A robot's forearm ends in a fork, open on both outer sides. Each side needs a cover, 800 a year in all, against coolant and fingers.

Datum is the wrist axis, x forward, in the fork's middle plane. The covers' rims lie 54 mm from that plane, on gaskets squeezed to 1.3 mm. Both outlines are alike and symmetrical top to bottom: ±44 mm high at x -183, ±40 at -90, ending in a radius of 36 to 37 mm about the axis and rounding off at about -207. On each side there are M3 threads at x -200, ±18 high, and one M4 at (-46, 0).

On the right, two 32 mm pulleys turn about x 0 and -120. Their rims reach 69 mm from the plane, and their screw heads 70.7. The belt's two runs are 28 mm apart, from 60 to 67 mm out. On the left, moving leads reach 68 mm.

The two outlines match and are symmetrical, so one cover turned half round fits either side. That means one mould for 800 pieces, in ABS.

The shell is 2.5 mm thick with its face at 70 mm, so its inside is at 67.5, too low for the pulleys' rims at 69 and the screw heads at 70.7. I don't lift the whole cover. A panel along the middle rises 5 mm, with sloping sides, which puts the inside at 72.5 and clears the heads by 1.8. The fork stays slim elsewhere, and the panel stiffens the thin face.

The M4 thread lies between the belt's runs. A hollow post goes down to it there, about 10 mm across at its foot and 14 at the belt's level, well inside the 28 mm. Its head sits in a 17 mm dimple. The two M3 screws at the rear sit in open notches. All three holes take steel sleeves, so the screws can't crush the plastic or the gasket.

The model, in CadQuery:

```python
"""Fork cover."""

from itertools import pairwise
from math import cos, hypot, radians, sin, sqrt, tan
import cadquery as cq

DRAFT = 1.3
LEAN = tan(radians(DRAFT))
CAST_FILLET = 4
HEADS = {3: (5.5, 3, 2.5), 4: (7, 4, 3), 5: (8.5, 5, 4), 6: (10, 6, 5), 8: (13, 8, 6), 10: (16, 10, 8)}  # across, high, key
FOREARM = ((-396, -49, 49, 49, 47, 47), (-226, -44, 44, 44, 42, 42), (-212, -44, 44, 47, 39, 41), (-201, -45, 45, 62, 24, 26),
           (-183, -45, 45, 70, 15, 16), (-90, -41, 41, 70, 14, 16))
FORK_R = 37
FORK_SPLIT = 54
FORK_NOTCHES = [(-200, 18, 175), (-200, -18, 185)]
DIMPLE_X, DIMPLE_D = -46, 17
CROWN_REAR, CROWN_R, CROWN_H, CROWN_SLOPE = (-180, 27), 23, 5, 35  # the raised panel along the fork covers
FORK_COVER_WALL = 2.5
COVER_SEAT = 2.7
DIMPLE_SEAT = 12.7
LIMITER = {3: (3.3, 4.4), 4: (4.3, 5.6)}  # steel sleeves in the covers take the screws' load and set the gaskets' squeeze: bore, outside


def spun(points):
    """A solid of revolution about the dimple's axis, from (radius, height above the seam) points that start and end off the axis."""
    section = [(r, -z) for r, z in [(0, points[0][1]), *points, (0, points[-1][1])]]
    return cq.Workplane("XY", origin=(DIMPLE_X, -FORK_SPLIT, 0)).polyline(section).close().revolve(360, (0, 0), (0, 1))


def lug(at, toward, r, height, reach=20, flare=1):
    """A round-nosed boss or notch: it rises out of the seam, runs out toward the wall, and widens by flare degrees."""
    plane = cq.Plane(at, toward, (0, -1, 0))

    def nose(z):
        q = r + z * tan(radians(flare))
        return (
            cq.Workplane(plane)
            .workplane(offset=z)
            .moveTo(0, q)
            .threePointArc((-q, 0), (0, -q))
            .lineTo(reach + q, -q)
            .lineTo(reach + q, q)
            .close()
            .val()
        )

    return cq.Solid.makeLoft([nose(0), nose(height)], True)


def side_way(angle):
    return (cos(radians(angle)), 0, sin(radians(angle)))


def full(row):
    """A row (s, u0, u1, w, e, h) with its corner sizes given for both sides."""
    return (*row[:4], row[4], row[4], row[5], row[5])


def barrel(s, u, radius, w, e, h):
    """Rows that close a body with a barrel about the joint axis at (s, u); its edge is rounded e deep and h wide."""
    rows = []
    for angle in (0, 15, 30, 42, 52, 61, 69, 76, 82):
        rise, half = radius * sin(radians(angle)), radius * cos(radians(angle))
        left = sqrt(1 - max((rise - radius + e) / e, 0) ** 2)
        share = e / radius + (0.9 - e / radius) * min(rise / (radius - e / 2), 1) ** 3
        rows.append((s + rise, u - half, u + half, w - h + h * left, share * half, h * left))
    return rows


def spacing(rows):
    return [hypot(b[0] - a[0], max(abs(v - u) for u, v in zip(a[1:4], b[1:4]))) for a, b in pairwise(rows)]


def even(rows, count):
    """Rows at even steps, on curves that pass through the given ones and never overshoot them."""
    steps = spacing(rows)
    rates = [[(v - u) / h for u, v in zip(a, b)] for (a, b), h in zip(pairwise(rows), steps)]
    slopes = [rates[0], *([2 * p * q / (p + q) if p * q > 0 else 0 for p, q in zip(a, b)] for a, b in pairwise(rates)), rates[-1]]
    out = []
    for i in range(count):
        s, k = i * sum(steps) / (count - 1), 0
        while k < len(steps) - 1 and s > steps[k]:
            s, k = s - steps[k], k + 1
        t, h = s / steps[k], steps[k]
        out.append(tuple((1 + 2 * t) * (1 - t) ** 2 * a + t * (1 - t) ** 2 * h * p + t * t * (3 - 2 * t) * b + t * t * (t - 1) * h * q
                         for a, b, p, q in zip(rows[k], rows[k + 1], slopes[k], slopes[k + 1])))
    return out


def hollow(rows, wall):
    """The rows of the room that lies one wall inside."""
    first, last, out = rows[0][0] + wall, rows[-1][0] - wall, []
    for row in rows:
        s = first + (row[0] - rows[0][0]) * (last - first) / (rows[-1][0] - rows[0][0])
        near = [(r, sqrt(max(wall ** 2 - (r[0] - s) ** 2, 0))) for r in rows if abs(r[0] - s) <= wall + 0.01]
        u0, u1, w = max(r[1] + d for r, d in near), min(r[2] - d for r, d in near), min(r[3] - d for r, d in near)
        here = min(rows, key=lambda r: abs(r[0] - s))
        out.append((s, u0, u1, w, *(max(c - wall, CAST_FILLET) for c in here[4:])))
    return out[::10]


def outline(s, u0, u1, w, e0, e1, h0, h1):
    """One section: u0 to u1 deep and 2 w wide, with elliptic corners; both halves lean in from the parting."""
    share, k, quarters, edges = min(0.96 * (u1 - u0) / (e0 + e1), 1), 0.5523, [], []
    for u, way, e, h in ((u0, 1, e0 * share, min(h0, 0.96 * w)), (u1, -1, e1 * share, min(h1, 0.96 * w))):
        k_e, k_h = k - 0.03 * (2 * e / (u1 - u0)) ** 4, k - 0.02 * (h / w) ** 4
        rise = [(u + way * LEAN * z, z) for z in (0, w - h, w - h + k_h * h)]
        quarters.append([*rise, (u + way * (e - k_e * (e - LEAN * (w - h))), w), (u + way * e, w)])
    half = quarters[0] + quarters[1][::-1]
    for side in (1, -1):
        p = [cq.Vector(s, -side * z, u) for u, z in half[::side]]
        edges += [cq.Edge.makeBezier(p[a:b]) for a, b in ((0, 2), (1, 5), (4, 6), (5, 9), (8, 10))]
    return cq.Wire.assembleEdges(edges)


def body(rows, wall=0):
    """A smooth solid through the rows, along x; with a wall, the room inside it."""
    rows = [full(r) for r in rows]
    if wall:
        rows = hollow(even(rows, 601), wall)
    count = min(max(round(sum(spacing(rows)) / 11), 16), 56)
    return cq.Workplane(obj=cq.Solid.makeLoft([outline(*r) for r in even(rows, count)]))


FOREARM_ROWS = (*FOREARM, *barrel(0, 0, FORK_R, *FOREARM[-1][3:]))


def beyond(y):
    """The space on the cover's side of a seam."""
    return cq.Workplane("XZ", origin=(0, -y, 0)).rect(1000, 200).extrude(50)


def fork_crown(wall=0):
    """The raised panel of a fork cover, from 2 mm under the cover's face; with a wall, the room inside it."""
    (rear, half), slope = CROWN_REAR, radians(CROWN_SLOPE)
    plan = cq.Wire.makePolygon(
        [cq.Vector(rear, half, 0), cq.Vector(rear, -half, 0), cq.Vector(CROWN_R, -CROWN_R, 0), cq.Vector(CROWN_R, CROWN_R, 0)],
        close=True,
    )
    plan = plan.fillet2D(CROWN_R - 1, [v for v in plan.Vertices() if v.X > CROWN_R - 0.01])
    plan = plan.fillet2D(CROWN_R / 2, [v for v in plan.Vertices() if v.X < rear + 0.01])
    return (
        cq.Workplane("XY")
        .newObject(plan.offset2D((wall + 2) * tan(slope) - wall / cos(slope)))
        .toPending()
        .extrude(CROWN_H + 2, taper=CROWN_SLOPE)
        .rotate((0, 0, 0), (1, 0, 0), 90)
        .translate((0, -(FOREARM[-1][3] - wall - 2), 0))
    )


# What the forearm's skin has beyond the seam, and the room inside it
skin = body(FOREARM_ROWS).intersect(beyond(FORK_SPLIT)).union(fork_crown())
room = body(FOREARM_ROWS, FORK_COVER_WALL).intersect(beyond(FORK_SPLIT - 1))

# A notch and a seat for each screw
notch_r = HEADS[3][0] / 2 + 0.6
recesses = []
for x, z, angle in FORK_NOTCHES:
    out = side_way(angle)
    room = room.cut(cq.Workplane(obj=lug((x, -FORK_SPLIT + 2, z), out, notch_r + FORK_COVER_WALL - 0.7, 36)))
    sleeve = cq.Workplane("XZ", origin=(x, -FORK_SPLIT + 1, z)).circle(LIMITER[3][1] / 2).extrude(COVER_SEAT + 2)
    recesses.append(cq.Workplane(obj=lug((x, -FORK_SPLIT - COVER_SEAT, z), out, notch_r, 36)).union(sleeve))

# The dimple, and the boss around it
top, r, hole = FOREARM[-1][3] + CROWN_H - FORK_SPLIT + 1, DIMPLE_D / 2, LIMITER[4][1] / 2
dimple = spun([(hole, -1), (hole, DIMPLE_SEAT), (r - 4, DIMPLE_SEAT), (r + 0.5, top)])
boss = spun([(4.8, -2), (5.1, DIMPLE_SEAT - 3.5), (r + 3, top)])
room = room.union(fork_crown(FORK_COVER_WALL)).cut(boss)

piece = skin.cut(room)
for recess in [*recesses, dimple]:
    piece = piece.cut(recess)

result = piece
```
